One piston has to spread and draw in the tails of two gripper jaws, equally and in both directions. This part links them. Datum: the rear wall of its channel, on the piston's axis, fingers closed.

- Channel: 43 mm long, 24 mm wide, 11 mm deep, its upright corners rounded to 3.5 mm, open on top; an 11 mm hole in its rear wall.
- Jaws: two pins with 6 mm rollers at x 15, 7 mm each side of the axis. As the piston draws back 8 mm, each must come 1.5 mm inward, and its arc takes it 0.5 mm forward.
- Rod guide and seal behind the wall: 8 mm bore.
- Piston: takes the last 3 mm of an 8 mm rod ending at x −18, pulled on by an M4 screw.
- Forces: 286 N from the piston; about 590 N back from each roller.
- Greased, with some coolant getting in; 400 a year.

Moving the pins 1.5 mm sideways while they run 8.5 mm along the head gives slots at 10°. They are 6.1 mm wide for the 6 mm rollers, with at least 1 mm of overrun at each end, so the piston meets its own stops first. With 2.45 mm of metal beyond the slots the head comes to 21.5 mm, and it just clears the rear wall when drawn back.

Rod and head are one piece, which leaves no joint to loosen. The whole is 48 mm long, more than the channel, so it goes in rod first at a slant through the 11 mm hole.

Rollers and seal need hard faces and the slender rod a tough core, hence 16MnCr5. The rod is turned, the head milled, and all but the thread case-hardened. The rod is ground to 7.92 mm and hard-chromed, which takes up half of the play in its guide. A relief 1.5 mm long beside the head lets the grinding wheel run out.

The part in CadQuery (millimetres):

```python
"""Wedge. x = 0 is the head's rear face, on the axis and 8.5 mm ahead of the brief's datum; x runs toward the fingers, z up.

PIVOT_X and WEDGE_X count from the cylinder's rear end, 44 mm behind that datum.
"""

import math
import cadquery as cq

PITCH = {2: 0.4, 3: 0.5, 4: 0.7, 5: 0.8, 12: 1, 18: 1}
DRILL_POINT = 0.3  # height of a 118 degree point, in diameters
ROOT_R = 0.5  # inside corners of hardened pieces
PIVOT_X = 91
PIVOT_Y = 16
BORE_L = 29
STROKE = 8
ROD_D = 8
PIN_AT = (-32, -9)
WEDGE_ANGLE, WEDGE_L, WEDGE_W, WEDGE_T, WEDGE_CHAMFER = 10, 21.5, 23.8, 10.8, 2.5
WEDGE_SLOT, WEDGE_OVERRUN, ROD_L, ROD_THREAD = 6.1, 1, 26.5, 7
ROD_PLAY = 0.08
ROD_RELIEF_D, ROD_RELIEF_L, ROD_LEAD = 7.4, 1.5, 0.6
PISTON_PILOT = 3
WEDGE_X = BORE_L - PISTON_PILOT + ROD_L
WEDGE_SLOPE = math.tan(math.radians(WEDGE_ANGLE))
SIDES = (1, -1)
WEDGE_SLOT_ENDS = [(PIVOT_X + PIN_AT[0] - WEDGE_X + run, PIVOT_Y + PIN_AT[1] - run * WEDGE_SLOPE) for run in (-WEDGE_OVERRUN, STROKE + 1.5 * WEDGE_OVERRUN)]


def tap_drill_depth(d, thread):
    return thread + 2 * PITCH[d]


def tapped_hole(d, thread):
    """Cutter for a tapped hole that starts at the origin and runs along +x."""
    drill_d = d - PITCH[d]
    depth = tap_drill_depth(d, thread)
    return (
        cq.Workplane("XY")
        .polyline([
            (0, 0),
            (0, d / 2),
            (thread, d / 2),
            (thread, drill_d / 2),
            (depth, drill_d / 2),
            (depth + DRILL_POINT * drill_d, 0),
        ])
        .close()
        .revolve(360, (0, 0, 0), (1, 0, 0))
    )


ROD_R = (ROD_D - ROD_PLAY) / 2
RELIEF_R = ROD_RELIEF_D / 2
# where the relief's rear corner runs out at the rod's surface
RELIEF_END = ROOT_R - ROD_RELIEF_L - math.sqrt(ROOT_R**2 - (RELIEF_R + ROOT_R - ROD_R) ** 2)

wedge = (
    cq.Workplane("XY")
    .box(WEDGE_L, WEDGE_W, WEDGE_T, centered=(False, True, True))
    .edges("|Z")
    .chamfer(WEDGE_CHAMFER)
)

(x0, y0), (x1, y1) = WEDGE_SLOT_ENDS
slot_length = math.hypot(x1 - x0, y1 - y0) + WEDGE_SLOT
for s in SIDES:
    slot = (
        cq.Workplane("XY")
        .center((x0 + x1) / 2, s * (y0 + y1) / 2)
        .slot2D(slot_length, WEDGE_SLOT, -s * WEDGE_ANGLE)
        .extrude(WEDGE_T, both=True)
    )
    wedge = wedge.cut(slot)

# piston rod
rod = (
    cq.Workplane("XY")
    .moveTo(0, 0)
    .lineTo(-ROD_L, 0)
    .lineTo(-ROD_L, ROD_R - ROD_LEAD)
    .lineTo(2 * ROD_LEAD - ROD_L, ROD_R)
    .lineTo(RELIEF_END, ROD_R)
    .radiusArc((ROOT_R - ROD_RELIEF_L, RELIEF_R), -ROOT_R)  # relief for the grinding wheel
    .lineTo(-ROOT_R, RELIEF_R)
    .radiusArc((0, RELIEF_R + ROOT_R), -ROOT_R)
    .close()
    .revolve(360, (0, 0, 0), (1, 0, 0))
)

result = wedge.union(rod).cut(tapped_hole(4, ROD_THREAD).translate((-ROD_L, 0, 0)))
```
